A robot's knee is held from both sides, and this is the undriven side: the part swings through 140 degrees on a fixed boss, 6 mm across and 4.1 mm high, on the knee servo's face, where a small screw with a 7 mm head keeps it on. From that axis and face, its other end is fixed 17 mm away to a connector whose side lies level with the face, a seat 6 mm long and 7.6 mm wide, narrowing by its mould's draft to 7.5 mm toward the axis, with an M2.6 thread in its middle (screw head 5 mm across, 1.7 mm high), and must not rock on it; on one of the two legs a cable clip sits on the outside 9.5 mm from the axis, on an 8 mm square of two M2 screws and two 1.5 mm pegs. In walking it bears about 12 N across the boss, dry and ungreased, and 4,000 are made a year.

The arm is a blade 3 mm thick that starts 2.5 mm above the servo's face, so it swings clear of the case. I mould it in glass-filled nylon, which is stiff and runs dry on a plain boss at this load: 12 N over roughly 6 x 3.3 mm is 0.6 MPa.

The bearing is a 6.2 mm bore on a polished core pin. A hub 9.6 mm across reaches down to 0.3 mm from the face, which lengthens it. The screw's head lies in a 7.6 mm recess whose floor is 0.2 mm below the boss's end, so the head tightens on the boss and the arm stays free.

At the root the blade thickens down to the connector. Two keys 2 mm deep stand 7.52 mm apart and grip the 7.6 mm seat, which stops rocking about the one screw. The head's recess leaves it flush. Pilots of 1.6 mm take the clip's screws and pegs.

The model, in OpenSCAD:

```openscad
// Idler arm 20.

$fn = 96;
eps = 0.01;

DRAFT = 0.5;
PILOT_2 = 1.6;
CLEAR_26 = 2.8;
SINK_26 = 5.3;
IDLER_D = 6;
IDLER_H = 4.1;
RUN = 0.1;  // radial play of the bore on the boss
GRIP = 0.02;
BASE_T = 6;
SEAT_W = 7.6;
// keys that straddle the connector's seat and stop the arm rocking on it
KEY_W = 2.4;
KEY_DEEP = 2;
KEY_L = BASE_T - 0.4;
KEY_GAP = SEAT_W - 4 * GRIP;  // tight on the drafted seat, so that no link rocks about its root screw
KEY_X = (KEY_GAP + KEY_W) / 2;
ARM_20 = 20 - BASE_T / 2;  // hub to root screw
ARM_IN = 2.5;
ARM_OUT = 5.5;
ARM_W = 12;
ARM_ROOT_W = 13.4;
HUB_R = 7.3;
HUB_BOSS = 9.6;
HUB_GAP = 0.3;
ROOT_SEAT = 3.7;
IDLER_RECESS = 7.6;
GUIDE_PITCH = 8;
GUIDE_AT = 7.5;  // from the root screw
GUIDE_FEET = [for (p = [[-1, -1], [1, 1], [-1, 1], [1, -1]]) p * GUIDE_PITCH / 2];

ARM_DRAFT = 1;
NECK_R = 5;      // between hub and blade
CORNER_R = 1.2;  // at the root end
RIM_R = 0.7;     // round the outer face

length = ARM_20;
end = length + BASE_T / 2 - 0.1;
guide_y = length - GUIDE_AT;

function arc(c, r, a0, a1, n, first = 0) =
    [for (i = [first:n]) let (a = a0 + (a1 - a0) * i / n) c + r * [cos(a), sin(a)]];

// Right half of the blade's outline, from the hub's low point to the root end, moved inwards by d.
function half_outline(d) =
    let (
        neck_x = ARM_W / 2 + NECK_R,
        neck_y = sqrt(pow(HUB_R + NECK_R, 2) - pow(neck_x, 2)),
        neck_a = atan2(neck_y, neck_x),
        flare = atan2((ARM_ROOT_W - ARM_W) / 2, 5),
        shift = d * tan(flare / 2)
    )
    concat(
        arc([0, 0], HUB_R - d, -90, neck_a, 48),
        arc([neck_x, neck_y], NECK_R + d, 180 + neck_a, 180, 12, 1),
        [[ARM_W / 2 - d, length - 7 + shift], [ARM_ROOT_W / 2 - d, length - 2 + shift]],
        arc([ARM_ROOT_W / 2 - CORNER_R, end - CORNER_R], CORNER_R - d, 0, 90, 24)
    );

function outline(d) =
    let (half = half_outline(d))
    concat(half, [for (i = [len(half) - 1:-1:1]) [-half[i][0], half[i][1]]]);

// The drafted blade with its rounded outer rim.
module blade() {
    rim_z = ARM_OUT - RIM_R;
    rim_in = (rim_z - ARM_IN) * tan(ARM_DRAFT) + RIM_R / cos(ARM_DRAFT);
    steps = 16;
    // inset and height of each section
    levels = concat(
        [[0, ARM_IN]],
        [for (i = [0:steps]) let (a = ARM_DRAFT + (90 - ARM_DRAFT) * i / steps)
            [rim_in - RIM_R * cos(a), rim_z + RIM_R * sin(a)]]
    );
    n = len(outline(0));
    top = (len(levels) - 1) * n;
    polyhedron(
        points = [for (l = levels) for (p = outline(l[0])) [p[0], p[1], l[1]]],
        faces = concat(
            [[for (i = [0:n - 1]) i]],
            [[for (i = [n - 1:-1:0]) top + i]],
            [for (k = [0:len(levels) - 2]) for (i = [0:n - 1])
                let (a = k * n + i, b = k * n + (i + 1) % n) [a, a + n, b + n, b]]
        ),
        convexity = 6
    );
}

module bore(d, z0, z1) {
    translate([0, 0, z0]) cylinder(d = d, h = z1 - z0);
}

module pad(size_x, size_y, z0, z1) {
    translate([-size_x / 2, -size_y / 2, z0]) cube([size_x, size_y, z1 - z0]);
}

// A short key without draft, with a lead-in all round its free end.
module lug(size = 0.3) {
    hull() {
        pad(KEY_W, KEY_L, -KEY_DEEP + size, eps);
        pad(KEY_W - 2 * size, KEY_L - 2 * size, -KEY_DEEP, eps);
    }
}

module key_pocket() {
    narrow = 2 * ARM_IN * tan(DRAFT);
    translate([0, 0, -eps])
        linear_extrude(height = ARM_IN + eps, scale = [(1.2 - narrow) / 1.2, (3.4 - narrow) / 3.4])
            square([1.2, 3.4], center = true);
}

module bay() {
    translate([0, 0, ARM_IN - eps])
        linear_extrude(height = 1.5 + eps)
            offset(r = 0.8) square([2.8 - 1.6, 4.4 - 1.6], center = true);
}

module idler_bore(mouth, size = 0.3) {
    d = IDLER_D + 2 * RUN;
    bore(d, mouth - eps, ARM_OUT + eps);
    // A chamfer at the mouth of the bore
    translate([0, 0, mouth - eps])
        cylinder(r1 = d / 2 + size + eps, r2 = d / 2 - 0.1, h = size + 0.1 + eps);
    bore(IDLER_RECESS, IDLER_H - 0.2, ARM_OUT + eps);
}

difference() {
    union() {
        difference() {
            blade();
            for (p = concat(GUIDE_FEET, [[0, 0]]))
                translate([p[0], guide_y + p[1], 0]) bore(PILOT_2, ARM_IN - eps, ARM_OUT + eps);
        }
        // bears on the base's seat, and braces the keys
        translate([0, length - 0.1, 0]) pad(2 * KEY_X + KEY_W, KEY_L, 0, ARM_IN + eps);
        for (side = [-1, 1])
            translate([side * KEY_X, length - 0.1, 0]) lug();
        bore(HUB_BOSS, HUB_GAP, ARM_IN + eps);
    }
    for (side = [-1, 1]) {
        translate([side * (KEY_GAP / 2 - 0.65), length - 0.1, 0]) key_pocket();
        translate([side * 3.2, guide_y, 0]) bay();
    }
    // root screw, with a recess for its head that runs out at the end
    translate([0, length, 0]) bore(CLEAR_26, -eps, ARM_OUT + eps);
    hull()
        for (y = [0, 4])
            translate([0, length + y, 0]) bore(SINK_26, ROOT_SEAT, ARM_OUT + eps);
    idler_bore(HUB_GAP);
}
```
